- A carriage with a hanging load runs along the back of this overhead beam, which bridges two supports.
- Datum: the middle of the left support; the right one is at 5330 mm. Both bear on the underside. Outer faces of the supports: -160 and 5420 mm; end covers 5 mm thick must finish flush with them.
- Two guide rails on the back, 126 mm apart, on welded pads.
- Moving load 3.3 kN, up to 250 mm behind the beam's centre. Sag under it: 4 mm at most. Twist must stay small, as the load hangs 3.4 m down.
- On top, M5 screws: cable tray, 26 mm behind the middle, at 2705, 3155, 3605, 3855, 4305 and 4755; chain end at 2643, 1.5 and 62.5 mm before the middle; five clips every 570 from -40, 56 mm behind it.
- M6 earth terminal on the back at 0, 20 mm above the middle.
- Volume: 60 a year.

The load hangs off-centre, so the beam needs a closed section. I choose 180 x 180 x 6 square tube in S235. At mid-span it sags 3300 x 5330³ / (48 x 210 000 x 20.4 million) = 2.4 mm. The torque of about 0.8 kNm twists it by 0.0004 rad, which is 1.4 mm at the load, 3.4 m down. An open H section would twist more than a hundred times as much.

The back also has to seat two rails 126 mm apart. With 12 mm corner radii the tube has 156 mm of flat there.

It is sawn to 5570 mm, which leaves 5 mm at each end for the covers. The 13 M5 threads on top and the M6 earth thread go straight into the 6 mm wall. They are drilled after the welding, so weld distortion doesn't shift them.

The model, in build123d:

```python
"""Main beam. z runs along it from its left end, which is 155 mm left of the datum; x points to the back and y up.

The constants give places along the beam from a point 70 mm left of the datum.
"""

from build123d import *

TUBE, TUBE_R = 180, 12  # columns and beams
TUBE_WALL = 6
FOOT_T = 20
COLUMN_L = 3000
HEAD = 200
CAP_T = 5
POST_L = 180
JOINT = 320
JOINT_T = 12
BEAM_L = 5570
SADDLE_X = (JOINT - TUBE) / 2
HEAD_Z = FOOT_T + COLUMN_L + HEAD / 2
POST_Z = HEAD_Z + HEAD / 2
SEAT_Z = POST_Z + POST_L  # top of the two supports
BEAM_Z = SEAT_Z + 2 * JOINT_T + TUBE / 2
BEAM_X = CAP_T - TUBE / 2
EARTH_M = 6
BEAM_EARTH = (SADDLE_X, BEAM_Z + 20)
LINK = 46
TRAVEL_CHAIN = dict(inner=77, screws=61, m=5, before=41, links=53, fixed=41, x=2690, y=-32)  # links before the bend, in all, and in the fixed part
TRAYS = 2
TRAY_L = 1150
TRAY_X = 2650
TRAY_SCREW_Y = 26
TRAY_SCREW_PITCH = 450
BUNDLE_D, BUNDLE_Y, BEAM_CLIPS = 28, 34, (30, 600, 1170, 1740, 2310)
CLIP_REACH = 8
UP = (0, 0, 1)
DOWN = (0, 0, -1)
LEFT = (-1, 0, 0)
FRONT = (0, -1, 0)
LOW = (Align.CENTER, Align.CENTER, Align.MIN)


def place(at, z=UP, x=None):
    return Plane(origin=at, x_dir=x, z_dir=z).location


def row(count, pitch, middle=0):
    return [middle + (k - (count - 1) / 2) * pitch for k in range(count)]


def link_screws(chain):
    return row(2, chain["screws"])


BEAM_EARTH_HOLE = [(TUBE / 2, BEAM_EARTH[1] - BEAM_Z, BEAM_EARTH[0] - BEAM_X)]
TRAY_HOLES = [(x, TRAY_SCREW_Y) for x in row(3, TRAY_SCREW_PITCH, TRAY_X + TRAY_L / 2)]
TRAY_SCREWS = [(x + k * TRAY_L, y) for k in range(TRAYS) for x, y in TRAY_HOLES]
CHAIN_SCREWS = [(TRAVEL_CHAIN["x"] + LINK / 2, TRAVEL_CHAIN["y"] + y) for y in link_screws(TRAVEL_CHAIN)]
BEAM_HOLES = [(y, TUBE / 2, x - BEAM_X) for x, y in TRAY_SCREWS + CHAIN_SCREWS + [(x, BUNDLE_Y + BUNDLE_D / 2 + CLIP_REACH) for x in BEAM_CLIPS]]


def bores(points, d, depth, way=DOWN):
    with Locations(*[place(p, way) for p in points]):
        Cylinder(d / 2, depth, align=LOW, mode=Mode.SUBTRACT)


def square_tube(side, wall, radius, length):
    with BuildPart() as tube:
        with BuildSketch():
            RectangleRounded(side, side, radius)
            RectangleRounded(side - 2 * wall, side - 2 * wall, radius - wall, mode=Mode.SUBTRACT)
        extrude(amount=length)
    return tube.part


with BuildPart() as beam:
    add(square_tube(TUBE, TUBE_WALL, TUBE_R, BEAM_L))
    bores(BEAM_HOLES, 5, TUBE_WALL, FRONT)  # chain tray, chain end and cable clips
    bores(BEAM_EARTH_HOLE, EARTH_M, TUBE_WALL, LEFT)

result = beam.part
```
